Our robot backs onto a dock whose two sprung pads charge its 24 V battery at 5 A. Design the contact that meets a pad; each robot has two, so 120 a year.

Measure from the outer face of the plastic block that holds it, on the contact's axis. The block's wall is 10 thick with a 6.6 hole. Behind it go an M6 washer, nut, ring terminal and lock nut, 14.6 together; there is free room to 40 behind the face. Outward, the contact passes a 21 mm hole in the bumper, whose outside lies 11.5 from the face. The cover above overhangs to 20.

The pad must meet the contact at least 3 proud of the bumper, yet the contact must stay behind the overhang. If the robot keeps driving against the dock, each contact takes about 60 N. It is docked daily, indoors.

Brass C360 carries the current, cuts freely and needs only a lathe. It is left bare, for indoors it dulls only slowly.

Head and stud are one piece, so no joint lies between them. The head is 20 mm across, the most that the bumper's hole passes with 0.5 all round, which gives the pad a broad target. At 16 long it stands 4.5 proud of the bumper and 4 behind the overhang. A 2 mm bevel takes the sharp edge off its rim.

The M6 stud is 27 long: 10 for the wall and 14.6 for the hardware leave 2.4 beyond the lock nut.

Under 60 N the head's shoulder presses on the plastic with 60 / 280 mm² = 0.2 MPa, so it needs no washer there. Five amperes are little for an M6 section.

The part in build123d (millimetres):

```python
"""Charging contact."""

from functools import cache
from build123d import *

CONTACT_D = 20
CONTACT_STUD = 27


def turned(*profile):
    """Revolves (diameter, z) corners about z."""
    with BuildPart() as part:
        with BuildSketch(Plane.XZ):
            Polygon([(d / 2, z) for d, z in profile], align=None)
        revolve(axis=Axis.Z)
    return part.part


CONTACT_PROFILE = [(4.6, -CONTACT_STUD), (6, 0.7 - CONTACT_STUD), (6, 0), (CONTACT_D, 0), (CONTACT_D, 14), (CONTACT_D - 4, 16)]


@cache
def make_charging_contact():
    return turned((0, -CONTACT_STUD), *CONTACT_PROFILE, (0, 16))


result = make_charging_contact()
```
